- Job: on a tracked slope mower, each track hangs on two outriggers that stand out from the chassis side wall. This piece joins them along the wall and keeps the front one from twisting about its own length.
- Datum: the wall's outer face, at the outriggers' mid-height.
- Outriggers: 25 mm wide along the machine and 40 mm high, with edges rounded to 4.5 mm; their facing sides are 143 mm apart.
- The wall is flat between them.
- Load: half the machine's weight, 900 N, can rest on the track's front wheel, 302 mm ahead of the front outrigger's middle. That is 270 N m of twist, either way.
- Environment: mud, stones and wet grass.
- Quantity: 600 a year, two per machine.

The twist of the front outrigger reaches this piece as bending in the upright plane. A closed tube suits that, and also resists being turned itself. I take 30 × 30 × 3 mm square tube in S235. Its section modulus is about 2.3 cm³, so if it carried all 270 N m alone the stress would be 270,000 / 2,300 = 117 MPa, half the yield.

At 30 mm high it ends 5 mm inside the outriggers' upper and lower edges, so it meets only their flat sides, where it can be welded. One flat side lies against the wall and can be welded along its length. Both ends are square saw cuts, 143 mm apart, so there is nothing to drill or fold. Black paint keeps off the wet.

The model, in CadQuery:

```python
"""Sill. The origin is on the tube's axis at its rear end, 15 mm out from the wall's outer face; x runs forward along the wall, z up."""

import cadquery as cq

OUTRIGGER_XS = (-205, -37)
OUTRIGGER = (25, 40, 3)
SILL_L = OUTRIGGER_XS[1] - OUTRIGGER_XS[0] - OUTRIGGER[0]
CROSS_TUBE = (30, 3)


def box_section(w, h, wall, length):
    """Cold-formed tube."""
    outer = cq.Workplane("YZ").rect(w, h).extrude(length).edges("|X").fillet(1.5 * wall)
    bore = cq.Workplane("YZ").rect(w - 2 * wall, h - 2 * wall).extrude(length).edges("|X").fillet(0.5 * wall)
    return outer.cut(bore)


tube = box_section(CROSS_TUBE[0], *CROSS_TUBE, SILL_L)

result = tube
```
